The front wheel of each track turns freely on a fixed 12 mm axle. Your part is its inboard half, which holds the bearings; 24 a year.

Zero is the part's inboard face; plus is outboard. Two 6001 bearings (28 outside, 8 wide) with a 4 mm spacer between them lie from 1.5 to 21.5. They go in from outboard. The axle's 16 mm collar reaches 1.5 into the part, and a fixed boss of 15 mm radius stands 1 mm inboard of it.

The outboard half of the wheel bolts on at 19, with six M4 × 25 screws on a 42 mm circle, heads inboard, and must be centred by this part in a 34 mm recess. The track's moving slats stay outside a radius of 38 mm.

The chain pulls with up to 260 N, 37.5 mm out, always from the same direction while the wheel turns.

The load stands still while this part turns, so it travels round the outer rings, and a loose ring would creep in its seat. I therefore press both rings in: the seat is 28 N7, 0.007 to 0.028 mm under size.

Turning in 6061-T6 makes the seat, the lip and the centring spigot on one axis. The lip is 1.5 mm thick with a 23 mm bore. It stops the rings inboard and clears the axle's collar by 3.5 mm all round.

The rim is 52 mm across and 19 mm long. The six M4 screws pass through it and have 6 mm left for the other half. Their heads lie outside the fixed boss: the inner edge of a head is at a radius of 17 mm, the boss ends at 15.

Past the rim, a spigot of 33.96 mm runs out to 21.5. It centres the other half and leaves a 3 mm wall round the outer bearing.

CAD program (build123d, mm):

```python
"""Idler flange. It holds both bearings against its lip; its spigot centres the hub."""

import math
from build123d import *

UP = (Align.CENTER, Align.CENTER, Align.MIN)
CLEARANCE = {3: 3.4, 4: 4.5, 5: 5.5, 8: 8.5}
HOUSING_D = 52
HOUSING_PCD = 42
BEARING, BEARING_GAP, HOUSING_LIP, LIP_BORE = (12, 28, 8), 4, 1.5, 23  # 6001
SHAFT_D, SEAT_D, BEARING_W = BEARING
BEARING_STACK = 2 * BEARING_W + BEARING_GAP
FIT = 0.04  # slip fits, taken off the shaft
LEAD_IN = 0.5
IDLER_RIM = 19
IDLER_BOLTS = 6
IDLER_SPIGOT = 34
IDLER_SEAT_D = SEAT_D - 0.02


def polar(radius, count, start=0):
    return [(radius * math.cos(math.radians(a)), radius * math.sin(math.radians(a))) for a in (start + 360 * k / count for k in range(count))]


def turned(outline):
    """Adds a body of revolution about z, from its half section as (radius, z)."""
    revolve(Face(Wire.make_polygon([(r, 0, z) for r, z in outline])), Axis.Z)


HOUSING_L = BEARING_STACK + HOUSING_LIP
IDLER_BOLT_POINTS = polar(HOUSING_PCD / 2, IDLER_BOLTS)

r, spigot, c = HOUSING_D / 2, (IDLER_SPIGOT - FIT) / 2, LEAD_IN
with BuildPart() as flange:
    turned([(LIP_BORE / 2, 0), (r - c, 0), (r, c), (r, IDLER_RIM - c), (r - c, IDLER_RIM), (spigot, IDLER_RIM), (spigot, HOUSING_L - c), (spigot - c, HOUSING_L),
            (IDLER_SEAT_D / 2 + c, HOUSING_L), (IDLER_SEAT_D / 2, HOUSING_L - c), (IDLER_SEAT_D / 2, HOUSING_LIP), (LIP_BORE / 2, HOUSING_LIP)])
    with Locations(*IDLER_BOLT_POINTS):
        Cylinder(CLEARANCE[4] / 2, IDLER_RIM, align=UP, mode=Mode.SUBTRACT)

result = flange.part
```
